Needed: the piece that joins a drive wheel to its axle on a 22 kg indoor robot, eight a year.

All distances run outward from the outer face of the wheel bearing. The bearing is a 6001; its inner ring is 12 mm inside and 17.1 mm outside, and only that ring may be touched. The axle is 12 mm j6 and ends at 36.5 mm. It has an M5 thread in its end for a screw with a 15 mm washer, which must clamp the whole stack. A 4 x 4 x 16 mm key is centred at 19 mm and stands 1.5 mm proud of the axle.

The wheel's rim reaches back to 3 mm; inside it the back is bored out, 120 mm wide, to a face at 21 mm. This face has a 20 mm bore, 16 mm long, and four M5 threads, 9.5 mm deep, on a 36 mm circle.

The key brings up to 1.8 N m, and the wheel carries up to 110 N. The wheel must run true.

The wheel runs true only if bore, spigot and flange face agree, so all three are turned in one chucking from 6061 bar.

The hub is 37 mm long, 0.5 mm past the axle's end, so the end washer clamps the hub and not the axle. A 16 mm nose, 2 mm long, touches only the bearing's inner ring. The 48 mm flange is 8 mm thick and its face lies at 21 mm. A 19.96 mm spigot centres the wheel. Four 5.5 mm holes take screws from the bearing's side, whose heads stay clear of the 22 mm boss.

The keyway reaches 7.8 mm from the axis, which would leave a skin of 0.2 mm at most in the nose, and none at the keyway's corners, 8.05 mm out. The nose is therefore milled open, 5 mm wide, and the keyway is broached through that notch. The key presses with 1.8 N m / 6 mm = 300 N on 12 x 1.5 mm, or 17 N/mm².

The model, in FreeCAD:

```python
"""Hub."""

import math
import FreeCAD as App
import Part
from FreeCAD import Vector

CLEAR = {3: 3.4, 4: 4.5, 5: 5.5, 6: 6.6}
WHEEL_W = 36
WHEEL_X = 174
WHEEL_WEB = 18
WHEEL_DISH_DEEP = 2
HUB_PCD = 36
HUB_SCREWS = 4
HUB_FLANGE, HUB_FLANGE_T, HUB_BOSS, HUB_SPIGOT, HUB_NOSE = 48, 8, 22, 20, 2
HUB_NOTCH = 5  # the nose, which bears on the bearing's inner ring, is open over the keyway
AXLE_D = 12
OUTER_X = 171
SPACER_D = 16
HUB_L = WHEEL_X + WHEEL_W - WHEEL_DISH_DEEP - OUTER_X
HUB_FACE = WHEEL_X + WHEEL_W - WHEEL_WEB - OUTER_X
KEY = 4
KEY_HUB = 1.8


def ring(d, count, start=0):
    return [(d / 2 * math.cos(a), d / 2 * math.sin(a)) for a in (math.radians(start + 360 * k / count) for k in range(count))]


def turned(points):
    """Revolves an outline of (radius, z) about z."""
    outline = Part.makePolygon([Vector(r, 0, z) for r, z in points + points[:1]])
    return Part.Face(outline).revolve(Vector(0, 0, 0), Vector(0, 0, 1), 360)


HUB_HOLES = ring(HUB_PCD, HUB_SCREWS, 45)

bore, back, spigot = AXLE_D / 2, HUB_FACE - HUB_FLANGE_T, HUB_SPIGOT / 2 - 0.02
hub = turned([(bore + 0.5, 0), (SPACER_D / 2, 0), (SPACER_D / 2, HUB_NOSE), (HUB_BOSS / 2, HUB_NOSE), (HUB_BOSS / 2, back), (HUB_FLANGE / 2, back), (HUB_FLANGE / 2, HUB_FACE),
              (spigot, HUB_FACE), (spigot, HUB_L - 0.5), (spigot - 0.5, HUB_L), (bore, HUB_L), (bore, 0.5)])
hub = hub.cut(Part.makeBox(bore + KEY_HUB, KEY, HUB_L, Vector(0, -KEY / 2, 0)))
hub = hub.cut(Part.makeBox(HUB_BOSS / 2, HUB_NOTCH, HUB_NOSE, Vector(0, -HUB_NOTCH / 2, 0)))
for x, y in HUB_HOLES:
    hub = hub.cut(Part.makeCylinder(CLEAR[5] / 2, HUB_FLANGE_T, Vector(x, y, back)))

result = hub.removeSplitter()
Part.show(result)
```
